For a micro gear motor: the shaft that carries the last gear inside and the road wheel outside. Datum: the case's front face.

Outside:
- 3 mm (+0/-0.03), 10 mm long, with a flat at 2.5 mm over. The wheel's hub covers 1 to 10 mm.

Inside, measured inward:
- A bronze bush of 3.00 mm bore, from 0.7 mm outside to 0.9 mm inside.
- The last gear, 2.2 mm bore, at 1.0 to 2.6 mm. It is hardened to 45 HRC and must be fast on the shaft.
- A gear cluster of 1.5 mm bore, at 2.7 to 5.15 mm, spins freely on the shaft and must not rub on the last gear's teeth.
- A plate with a 1.5 mm hole, at 5.05 to 5.75 mm, is the inner bearing. The hole is countersunk to 2.1 mm on the cluster's side, where the cluster's end enters it by 0.1 mm, so it is straight only from 5.35 to 5.75 mm. There is room to 6.2 mm.

Torque 0.087 N m when the wheel jams, 126 rpm otherwise, both ways; 200,000 a year.

Three diameters, falling toward the inside, let the gear, the cluster and the inner bearing go on from the inner end. I turn the shaft from stainless steel 420, mill the flat and harden it for its two bearings.

The journal is 2.97 mm, the lower limit of the standard shaft, and runs freely in the 3 mm bush. The flat lies 1 mm from the axis and starts where the hub does, so the bush sees a full round.

The gear's seat has a straight knurl with crests at 2.26 mm, 0.06 mm over the gear's bore. The crests bed in and carry the torque without a key. The journal's shoulder stops the gear. The seat is 0.1 mm longer than the gear, so it is the seat's end that touches the cluster, not the teeth. Even if the knurl's roots leave a core of only 1.7 mm, the torsion at 0.087 N m is 90 MPa.

The tail is 1.47 mm and passes right through the plate. Its 0.15 mm chamfer helps it to find the cluster's bore and ends beyond the bearing.

The model, in build123d:

```python
"""Output shaft. z = 0 is its inner end, and z = 6 the case's front face; +z points outward.

Stations (..._x and gear_end) count outward from the case's back face, 9 mm behind the front one.
"""

from build123d import *

knurl_press = 0.06  # the crests of the output shaft's knurl are so much over the gear's bore
play = 0.03
end_play = 0.1
plate_t = 0.7
box_l, rear_bay = 9, 2.55
middle_x = plate_t + rear_bay
front_x = box_l - plate_t
lead_in = 0.1
pin_bore, thin_pin_bore = 0.75, 0.65  # bores of gears on other axles
tight_hole = 0.99  # bore of the motor's pinion; only the list of bores below needs it
tail_hole = 1.5  # for the output shaft's inner end
gear_bore = [tight_hole, pin_bore, pin_bore, tail_hole, thin_pin_bore, 2.2]
wheel_x = [0.9, 2.15, 4.15, 5.3, 6.4]
wheel_w = [0.7, 0.7, 0.8, 0.85, 1.6]
thrust_l = 0.1  # the output gear's seat stands so far out of it, and bears on the cluster
gear_end = [1.85, middle_x - end_play, 5.5, wheel_x[4] - thrust_l, front_x - end_play, wheel_x[4] + wheel_w[4]]
shaft_hole, over_flat, shaft_out = 3, 2.5, 10
shaft_d = shaft_hole - play
flat_x, flat_y = box_l + 1, over_flat - shaft_hole / 2
tail_lead = 0.15
tail_x = middle_x - tail_lead - end_play  # the tail's lead-in stays behind the middle plate
shaft_l = box_l + shaft_out - tail_x
LOW = (Align.CENTER, Align.CENTER, Align.MIN)


def circles(part, d, z):
    """The round edges of that diameter at that height."""
    return [e for e in part.edges().filter_by(GeomType.CIRCLE) if abs(e.radius - d / 2) < 1e-4 and abs(e.arc_center.Z - z) < 1e-4]


tail_d, tail_l = tail_hole - play, gear_end[3] - tail_x
gear_seat_d = gear_bore[5] + knurl_press
journal_z = gear_end[5] - tail_x

# The gear's seat has a full-depth straight knurl, ground to size over its narrow crests, which bed into the softer gear; it is drawn as a plain round
with BuildPart() as part:
    for d, z0, z1 in ((tail_d, 0, tail_l), (gear_seat_d, tail_l, journal_z), (shaft_d, journal_z, shaft_l)):
        with Locations((0, 0, z0)):
            Cylinder(d / 2, z1 - z0, align=LOW)
    chamfer(circles(part, tail_d, 0), tail_lead)
    chamfer(circles(part, gear_seat_d, tail_l) + circles(part, shaft_d, shaft_l), lead_in)
    with Locations((0, flat_y, flat_x - tail_x)):
        Box(shaft_d, shaft_d, shaft_out, align=(Align.CENTER, Align.MIN, Align.MIN), mode=Mode.SUBTRACT)

result = part.part
```
